A satellite receiver with its compass rides in a small head above a drone's tail. You design the head's removable lid. It must let the signal through from above, keep rain off and not disturb the compass.

Heights are from the arm plane, y from the body's centre. The lower half of the head ends at z = 139. Its outline is 52 mm wide at y = 194 and 79 mm at y = 293, with R20 corners. Inside its edge a lip stands 3 mm up, its outer face 2.05 mm in from the outline.

The receiver is 42 × 42 × 14 mm, centred at y = 251, with its top at z = 145.8. Two 2.9 × 9.5 mm tapping screws of blackened steel come up from z = 130 at (±20, 279), through pads that end at z = 133.8. Stay below z = 170. We build 150 a year.

Metal or carbon would shade the receiver, so the lid is nylon, PA12. At 150 a year I print it, which also allows long screw posts inside a closed dome without a mould.

The wall is 1.8 mm and continues the lower half's outline, leaving 0.25 mm round the locating lip. The top is at z = 163 with an R8 edge. That leaves 15 mm above the receiver.

Two 7.5 mm posts run from the roof down to the pads at z = 133.8, so the screws pull post against pad and do not bend the rim. Each has a 2.3 mm pilot hole 10 mm deep, and the screw bites 5.7 mm. The posts pass 3 mm behind the receiver. Both screws enter from below, which leaves no hole in the top for rain. Blackened steel fails the compass, though: the screws stand 7 mm behind the receiver's case, and once magnetised they can shift its heading. I therefore ask the head's designer for both screws in A4 stainless steel, which is hardly magnetic, and the blackened ones must not be fitted. The size stays 2.9 × 9.5 mm, so the posts and pilot holes suit them. The outside is painted.

The part in CadQuery (millimetres):

```python
"""Antenna cap."""

import cadquery as cq

TAPPING_PILOT = 2.3
HEAD_Y, HEAD_W, HEAD_Z, HEAD_SPLIT = (194, 293), (52, 79), (130, 163), 139
HEAD_CORNER, HEAD_ROUND, HEAD_WALL = 20, 8, 1.8
HEAD_SCREWS, LUG_D, LUG_H = [(-20, 279), (20, 279)], 7.5, 10  # from below, in A4 stainless steel for the compass


def head(wall):
    """The antenna head; with wall, the room inside."""
    plan = (
        cq.Workplane("XY", origin=(0, 0, HEAD_Z[0] + wall))
        .polyline([
            (-HEAD_W[0] / 2, HEAD_Y[0]),
            (HEAD_W[0] / 2, HEAD_Y[0]),
            (HEAD_W[1] / 2, HEAD_Y[1]),
            (-HEAD_W[1] / 2, HEAD_Y[1]),
        ])
        .close()
    )
    if wall:
        plan = plan.offset2D(-wall)
    return (
        plan.extrude(HEAD_Z[1] - HEAD_Z[0] - 2 * wall)
        .edges("|Z").fillet(HEAD_CORNER - wall)
        .faces("|Z").edges().fillet(HEAD_ROUND - wall)
    )


outside, room = head(0), head(HEAD_WALL)
floor = HEAD_Z[0] + HEAD_WALL + 2
screws = cq.Workplane("XY", origin=(0, 0, floor)).pushPoints(HEAD_SCREWS)
lugs = screws.circle(LUG_D / 2).extrude(HEAD_Z[1] - floor - 1)
pilots = (
    cq.Workplane("XY", origin=(0, 0, floor))
    .pushPoints(HEAD_SCREWS)
    .circle(TAPPING_PILOT / 2)
    .extrude(LUG_H)
)

cap = (
    outside.copyWorkplane(cq.Workplane("XY", origin=(0, 0, HEAD_SPLIT)))
    .split(keepTop=True)
    .cut(room)
    .union(lugs)
    .cut(pilots)
)

result = cap
```
